A small spray pump has to be fixed near the edge of a robot's plywood deck. Origin: under the middle of the pump's head, y inboard.

- Pump head: 33 mm (x) by 34 mm (y), corner radius 3. Two M3 threads in its base at x ±10, y 0, 5 mm deep, for M3 x 5 screws from below. The wood has 8 mm wells there for their heads.
- A 22 mm motor sticks out along x, its lowest line 4.5 mm above the pump's base.
- The suction hose, 5 mm thick, leaves along +y at x 0, 9 mm above the base.
- Deck bolts: M3, at x ±10, y 25.
- The deck ends at y -22; the wood under the pump ends at y 32.
- The pump weighs 65 g and shakes a little with each pulse.
- Splashes of weedkiller and water. Make one.

The pump can only be screwed from underneath, where the deck is in the way. A tray solves this: the pump is screwed into it on the bench, and the tray is then bolted down from above.

It is a shallow PETG cup, printed as it stands. The floor is 2 mm, so an M3 x 5 screw bites 3 mm and can't bottom in its 5 mm thread. The walls are 1.6 mm thick and fit round the head with 0.3 mm of play, so they take the shaking sideways. They stop 6 mm above the deck side of the floor, because the motor passes over them at 6.5 mm.

Towards the deck's edge only about 3 mm is left beside the cup, so the single ear, 3 mm thick and 31 mm wide, points inboard. Its two bolts stand either side of the suction hose, and a screwdriver reaches both.

The part in FreeCAD (millimetres):

```python
"""Pump tray."""

import FreeCAD as App
import Part
from FreeCAD import Vector

SIDES = (-1, 1)
M3_CLEAR = 3.4
PLAY = 0.3  # of the pump's head in the cup, both sides together
PUMP_X = -139.5
PUMP_Y = -68
PUMP_L = 33
PUMP_W = 34
PUMP_R = 3
TRAY_H, TRAY_FLOOR, TRAY_WALL, TRAY_EAR = 6, 2, 1.6, 3
PUMP_SCREWS = [(s * 10, 0) for s in SIDES]
TRAY_SCREWS = [(PUMP_X + s * 10, -43) for s in SIDES]


def shifted(points, x, y=0):
    """Places on the rover, as seen from a piece whose origin is at x, y."""
    return [(px - x, py - y) for px, py in points]


def rounded_box(length, width, height, radius, corner):
    """A box from its low corner, with its upright edges rounded."""
    box = Part.makeBox(length, width, height, corner)
    upright = [e for e in box.Edges if e.BoundBox.ZLength > height / 2]
    return box.makeFillet(radius, upright)


length = PUMP_L + PLAY + 2 * TRAY_WALL
width = PUMP_W + PLAY + 2 * TRAY_WALL
tray = rounded_box(length, width, TRAY_H, PUMP_R + TRAY_WALL, Vector(-length / 2, -width / 2, 0))

ear_l = PUMP_L - 2
ear_w = TRAY_SCREWS[0][1] - PUMP_Y + 5.5
ear = rounded_box(ear_l, ear_w, TRAY_EAR, 4, Vector(-ear_l / 2, 0, 0))
tray = tray.fuse(ear).removeSplitter()

cup_l = PUMP_L + PLAY
cup_w = PUMP_W + PLAY
cup = rounded_box(cup_l, cup_w, TRAY_H, PUMP_R, Vector(-cup_l / 2, -cup_w / 2, TRAY_FLOOR))
tray = tray.cut(cup)

for x, y in shifted(TRAY_SCREWS, PUMP_X, PUMP_Y) + PUMP_SCREWS:
    tray = tray.cut(Part.makeCylinder(M3_CLEAR / 2, TRAY_H + 2, Vector(x, y, -1)))

result = tray.removeSplitter()
Part.show(result)
```
